- Two of these bars, one above the other, span a stand's uprights and carry a television on two sliding hooks.
- Datum: mid-length. One M10 bolt at each end, 505 mm either side; allow 1 mm of error each way.
- At each bolt the bar lies on a flat seat 25 mm in diameter, under a 20 mm washer.
- The hooks' throats are 11.2 mm deep, front to back, and their jaws take a bar up to 30 mm high. They may sit anywhere from 100 to 300 mm either side of the datum.
- Each hook brings 123 N down and 123 N fore or aft. No yielding at 1.5 times.
- Longest packed length: 1,250 mm.
- Indoors, visible beside the screen, rubbed by the hooks.
- 20,000 a year.

The worst case is both hooks at 100 mm, 405 mm from the bolts. Together they then bend the bar by 50 N m in both directions. A flat bar 25 mm high and 10 mm thick sees 119 MPa fore and aft plus 48 MPa vertically, or 250 MPa at 1.5 times. S355 steel yields at 355. An 8 mm bar would reach 368 and yield; 10 mm still enters the throat with its coat on.

The bar is cut from plate, deburred and powder coated. The ends are full rounds, 1,090 mm overall, so the bar covers the whole of each seat. The bolt holes are slots, 13 x 11 mm, and so take up 1 mm each way along the bar. Two more slots, 80 x 8 mm, lie 270 mm either side of the middle, where the bending is lower.

The part in FreeCAD (millimetres):

```python
"""Rail."""

import FreeCAD as App
import Part
from FreeCAD import Vector

SPAN = 1010
M10_CLEAR = 11
RAIL_L, RAIL_H, RAIL_T = 1090, 25, 10
RAIL_SLOT_X, RAIL_SLOT_L, RAIL_SLOT_W = 270, 80, 8
BOLT_SLOT_L = 13


def slot(x, length, width):
    """Solid slot along X, centred on x, of the given overall length."""
    r = width / 2
    c = length / 2 - r
    a = Vector(x - c, -r, 0)
    b = Vector(x + c, -r, 0)
    d = Vector(x + c, r, 0)
    e = Vector(x - c, r, 0)
    wire = Part.Wire([
        Part.LineSegment(a, b).toShape(),
        Part.Arc(b, Vector(x + c + r, 0, 0), d).toShape(),
        Part.LineSegment(d, e).toShape(),
        Part.Arc(e, Vector(x - c - r, 0, 0), a).toShape(),
    ])
    return Part.Face(wire).extrude(Vector(0, 0, RAIL_T))


result = slot(0, RAIL_L, RAIL_H).cut([
    slot(-RAIL_SLOT_X, RAIL_SLOT_L, RAIL_SLOT_W),
    slot(RAIL_SLOT_X, RAIL_SLOT_L, RAIL_SLOT_W),
    slot(-SPAN / 2, BOLT_SLOT_L, M10_CLEAR),
    slot(SPAN / 2, BOLT_SLOT_L, M10_CLEAR),
])
Part.show(result)
```
